Here the two components of a sealant meet, just before a static mixer. About ten parts of thick base go to one part of hardener.

Datum: the mixer pipe's axis, at the face where it enters.

- Mixer pipe: M26 x 1.5, screwed in 16 mm, locked and sealed by a nut with a PTFE ring on the face, 36 mm across flats.
- The mixer's cartridge, 15.9 mm in diameter, ends 21.5 mm inside the face and must be held endways.
- Base: a check valve with M22 x 1.5 thread, 12 mm long, from below.
- Hardener: a check valve with M14 x 1.5 thread, 12 mm long, on the axis from the far end.
- The hardener should enter the middle of the base's stream.
- Pressure 320 bar; both components are flushed out with solvent.
- The block hangs on the pipe and moves with the head: keep it small.
- 100 a year.

Three ports and straight drilled ways suit a milled block, 70 x 50 x 50 mm. Stainless 303 machines well and withstands flushing.

The pipe's port leads into an 11 mm chamber on the same axis. The step from the port down to 11 mm keeps the cartridge in place. The base enters this chamber from below through a 10 mm hole, 38 mm from the face. The hardener comes in on the axis through a stainless tube, 6 mm outside and 4 mm inside, which ends 28 mm from the face, 5 mm past the base's inlet. A plain 4.2 mm hole would open 46 mm from the face, behind the inlet, and miss the middle of the stream: a tenth of the base's flow through 13.9 mm² moves at only 0.7 of the base's speed in the chamber's 95 mm², and the thick base, coming from below, pushes it towards the chamber's top. Round the tube, the base keeps a ring 2.5 mm wide, or 67 mm².

The tube is a piece of its own, asked of the head's designer: turned from 303, it reaches 25 mm from a collar 12 mm in diameter and 4.5 mm thick. It slides into the block's reamed 6 mm hole through the hardener's port, whose floor is milled flat for the collar. The check valve ends 5 mm short of that floor, so it keeps the tube in place with 0.5 mm of play, and still seats on its own seal.

Port spacing sets the length. With 70 mm, about 5 mm of metal remains between the base's port and either neighbour. Across the block, 12 mm remains beside the M26 thread, where hoop stress peaks at the bore with 32 x (25² + 13²) / (25² - 13²) = 56 MPa, under a third of the 190 MPa at which 303 yields. The 50 mm face also gives the lock nut a full seat.

CAD program (build123d, mm):

```python
"""Mixing block. The base comes in from below; the hardener comes in on the axis, through a tube that ends just past the base's inlet."""

import itertools
from build123d import *

X = Vector(1, 0, 0)
Z = Vector(0, 0, 1)


def pair(half, middle=0):
    return middle - half, middle + half


def grid(*coordinates):
    """All points that the given x, y and z values make."""
    return [Vector(p) for p in itertools.product(*[c if isinstance(c, (tuple, list)) else [c] for c in coordinates])]


def facing(point, way, across=None):
    """A place whose z points along way, and whose x along across."""
    return Location(Plane(point, x_dir=across, z_dir=way))


PITCH = {3: 0.5, 4: 0.7, 5: 0.8, 6: 1, 8: 1.25, 10: 1.5, 12: 1.75, 13.16: 1.337, 14: 1.5, 16: 2, 18: 1, 20: 2.5, 22: 1.5, 24: 3, 26: 1.5, 40: 1.5}
MIXER_THREAD = 26
PORT_DEPTH = 14
ENGAGED = 16
MIXER_PORT = ENGAGED + 3
MIXING_BLOCK, MIXING_INLET = (70, 50), -38
BASE_PORT, SMALL_PORT = 22, 14  # M22 x 1.5, M14 x 1.5
HARDENER_TUBE = 6  # outside of the tube, a separate piece; its hole is reamed


def cuboid(xs, ys, zs, mode=Mode.ADD):
    with Locations((min(xs), min(ys), min(zs))):
        Box(*[abs(b - a) for a, b in (xs, ys, zs)], align=Align.MIN, mode=mode)


def boss(d, points, way, length, mode=Mode.ADD):
    with Locations(*[facing(p, way) for p in points]):
        Cylinder(d / 2, length, align=(Align.CENTER, Align.CENTER, Align.MIN), mode=mode)


def hole(d, points, way, depth):
    """Holes into a face that looks along way."""
    boss(d, points, -way, depth, Mode.SUBTRACT)


def core(size):
    return round((size - PITCH[size]) * 20) / 20


def blind_thread(size, points, way, depth):
    hole(size, points, way, depth)
    hole(core(size), points, way, depth + 2 * PITCH[size])


length, half = MIXING_BLOCK[0], MIXING_BLOCK[1] / 2
bottom = grid(MIXING_INLET, 0, -half)
with BuildPart() as block:
    cuboid((-length, 0), pair(half), pair(half))
    hole(11, [Vector()], X, 8 - MIXING_INLET)
    hole(HARDENER_TUBE, [X * -length], -X, length)
    blind_thread(MIXER_THREAD, [Vector()], X, MIXER_PORT)
    blind_thread(SMALL_PORT, [X * -length], -X, PORT_DEPTH)  # its floor is milled flat, for the tube's collar
    blind_thread(BASE_PORT, bottom, -Z, PORT_DEPTH)
    hole(10, bottom, -Z, half)

result = block.part
```
